Design the filling of a cabinet door. It is bonded between an outer skin and an inner pan, and makes them one stiff, light leaf. Datum: the axis of the door's rounded corner, at mid-height; the flat front runs toward −x, the short return toward +y.

The skin's inside is 68.5 mm from the axis, the pan's outside 62.5 mm. The skin's free edge is folded in, and its bend ends at x −196. The door is 890 mm high; from x −24 round to 56° its top and bottom edges step in by 29 mm, and the filling follows them.

Hinge leaves, 40 mm high and 6 mm thick, lie between the sheets from y 1.5 backward, at heights −304.5 and +276. Their axis is at y 37.5; keep 12 mm before it free over the full height. A lock striker pulls on two nuts in the pan at x −155 and −135, height 357.5, 8 mm across. 300 a year.

The gap is 6 mm everywhere, so a bent 6 mm sheet fills it. ABS is light, bonds well and bends hot over a form; a router cuts the outline and every opening while it is still flat. A laser would melt the edges and give off hydrogen cyanide. The notches' inner corners are drawn sharp; a 4 mm cutter leaves them a radius of 2 mm, which clears the leaves.

Most of the front needs no filling, as the two metal sheets carry the load once they are held apart. Two windows, 156 × 388 mm, take out weight and leave a frame with a 38 mm bar across the middle and 38 mm at top and bottom. Behind the striker the sheet stays solid for the top 123 mm, so that a pull on the lock cannot dent the pan. Two 9 mm holes there clear the nuts.

Notches 44 mm high take the hinge leaves with 2 mm to spare above and below the upper one, and 2.5 mm above and 1.5 mm below the lower one, so the door can be aligned before the adhesive sets. The return ends at y 25.5 and leaves the hinge axis free.

The part in build123d (millimetres):

```python
"""Right door core. Hot-bent spacer between skin and pan, solid behind the striker; the hinge leaves lie in its notches."""

import math
from build123d import *

CORNER_X, CORNER_Y = 200, 145
FORMED_T = 3  # wall of the vacuum-formed covers
BAND_Z = 226
DECK_Z = BAND_Z + FORMED_T
DECK_T = 5
DECK_TOP = DECK_Z + DECK_T
BODY_R = 58
BODY_TOP = 1180
BODY_H = BODY_TOP - DECK_TOP
BODY_MID = DECK_TOP + BODY_H / 2
RAIL_H = 78
CEILING_TOP = BODY_TOP - RAIL_H
DOOR_R, DOOR_Z, DOOR_H, DOOR_GAP, RETURN_Y = 70, 276, 890, 2, 102
DOOR_MID = DOOR_Z + DOOR_H / 2
STEP_X, STEP_H = 176, 29
STEP_RAMP = [(0, 0.3), (14, 0.55), (28, 0.78), (42, 0.94), (56, 1)]  # degrees round the corner, share of the step
SKIN_T = 1.5
CORE_T = 6
CORE_BORDER = 38
PIVOT_X = 264
PIVOT_Y = 107.5
HINGE_RISE = 290
LEAF_L = 36
LEAF_H = 40
HINGE_CHANNEL = 12
LATCH_X = 55
BOLT_REACH = 11.5
STRIKER_W = 36
STRIKER_PITCH = 20
STRIKER_DROP = 17
STRIKER_BITE = 5
STRIKER_TOP = CEILING_TOP - BOLT_REACH + STRIKER_BITE


def folded(points, t, radii=None):
    """The section of a bent strip: points run along one face, the metal lies to their right; radii are the inside ones."""
    corners = [Vector(p) for p in points]
    ways = [(b - a).normalized() for a, b in zip(corners, corners[1:])]
    rights = [Vector(w.Y, -w.X) for w in ways]
    other = [c + (p + q) * (t / (1 + p.dot(q))) for c, p, q in zip(corners, rights[:1] + rights, rights + rights[-1:])]
    radii = radii or [t] * (len(corners) - 2)
    with BuildSketch() as section:
        Polygon(*reversed(corners), *other, align=None)
        for k, r in enumerate(radii, 1):
            inner, outer = (corners[k], other[k]) if ways[k - 1].cross(ways[k]).Z > 0 else (other[k], corners[k])
            fillet(section.vertices().sort_by_distance(outer)[0], r + t)
            fillet(section.vertices().sort_by_distance(inner)[0], r)
    return section.sketch


def round_corner(stations):
    """A cutter that follows a corner about the z axis, square to the skin: stations are (x on the straight, angle, y on the straight, z from, z to)."""
    sections = []
    for x, angle, y, z0, z1 in stations:
        out = Vector(math.sin(math.radians(angle)), -math.cos(math.radians(angle)))
        sections.append(Wire.make_polygon([Vector(x, y, z) + out * r for r, z in ((BODY_R - 8, z0), (DOOR_R + 8, z0), (DOOR_R + 8, z1), (BODY_R - 8, z1))]))
    return Solid.make_loft(sections, ruled=True)


def block(l, w, z0, z1, centre=(0, 0), r=0, mode=Mode.ADD):
    """A rectangular pad or pocket between two heights."""
    with BuildSketch(Plane.XY.offset(z0)) as outline:
        with Locations(centre):
            RectangleRounded(l, w, r) if r else Rectangle(l, w)
    extrude(outline.sketch, z1 - z0, mode=mode)


def corner_strip(r, t, back, run):
    """The section of a strip round one corner, outside radius r, from x = -back on the side to y = run on the end."""
    return folded([(r, run), (r, -r), (-back, -r)], t, [r - t])


def step_cutters():
    """Take the top and bottom edges of a door or the back skin down in a ramp round the corner."""
    flat, top = CORNER_X - STEP_X, DOOR_H / 2
    lead = flat / (STEP_RAMP[0][1] * STEP_H)
    line = [(-flat - lead, 0, 0, top + 1), *[(0, a, 0, top - share * STEP_H) for a, share in STEP_RAMP], (0, 90, 0, top - STEP_H), (0, 90, CORNER_Y, top - STEP_H)]
    return [round_corner([(x, a, y, s * z, s * (top + 10)) for x, a, y, z in line]) for s in (1, -1)]


def door_layer(section):
    """A sheet of door height on this section, about the right front corner's centre."""
    with BuildPart() as layer:
        extrude(section, DOOR_H / 2, both=True)
        add(step_cutters(), mode=Mode.SUBTRACT)
    return layer.part


RETURN = CORNER_Y - RETURN_Y
DOOR_EDGE = DOOR_GAP / 2 - CORNER_X
PIVOT = (PIVOT_X - CORNER_X, CORNER_Y - PIVOT_Y)
HINGE_Z = [BODY_MID + s * HINGE_RISE for s in (-1, 1)]
HINGE_NOTCH_H = LEAF_H + 4
CHANNEL_Y = PIVOT[1] - HINGE_CHANNEL  # core and pan end here, and leave the hinges' axis open from top to bottom
STRIKER_Z = STRIKER_TOP - STRIKER_DROP
STRIKER_NUTS = [(LATCH_X - CORNER_X + s * STRIKER_PITCH / 2, STRIKER_Z - DOOR_MID) for s in (1, -1)]

with BuildPart() as core:
    add(door_layer(corner_strip(DOOR_R - SKIN_T, CORE_T, -DOOR_EDGE - 3.2, CHANNEL_Y)))
    with BuildSketch(Plane.XZ):
        with Locations(*[(-CORNER_X / 2, s * (DOOR_H - CORE_BORDER) / 4) for s in (1, -1)]):
            RectangleRounded(CORNER_X - 44, (DOOR_H - 3 * CORE_BORDER) / 2, 12)
        with Locations((LATCH_X - CORNER_X, DOOR_H / 2)):
            RectangleRounded(2.5 * STRIKER_W, 2 * (DOOR_Z + DOOR_H - STRIKER_Z + STRIKER_W), 12, mode=Mode.SUBTRACT)
        with Locations(*STRIKER_NUTS):
            Circle(4.5)
    extrude(amount=DOOR_R, mode=Mode.SUBTRACT)
    for z in HINGE_Z:
        block(DOOR_R, RETURN, z - DOOR_MID - HINGE_NOTCH_H / 2, z - DOOR_MID + HINGE_NOTCH_H / 2, (DOOR_R, PIVOT[1] - LEAF_L - 0.5 + RETURN / 2), mode=Mode.SUBTRACT)

result = core.part
```
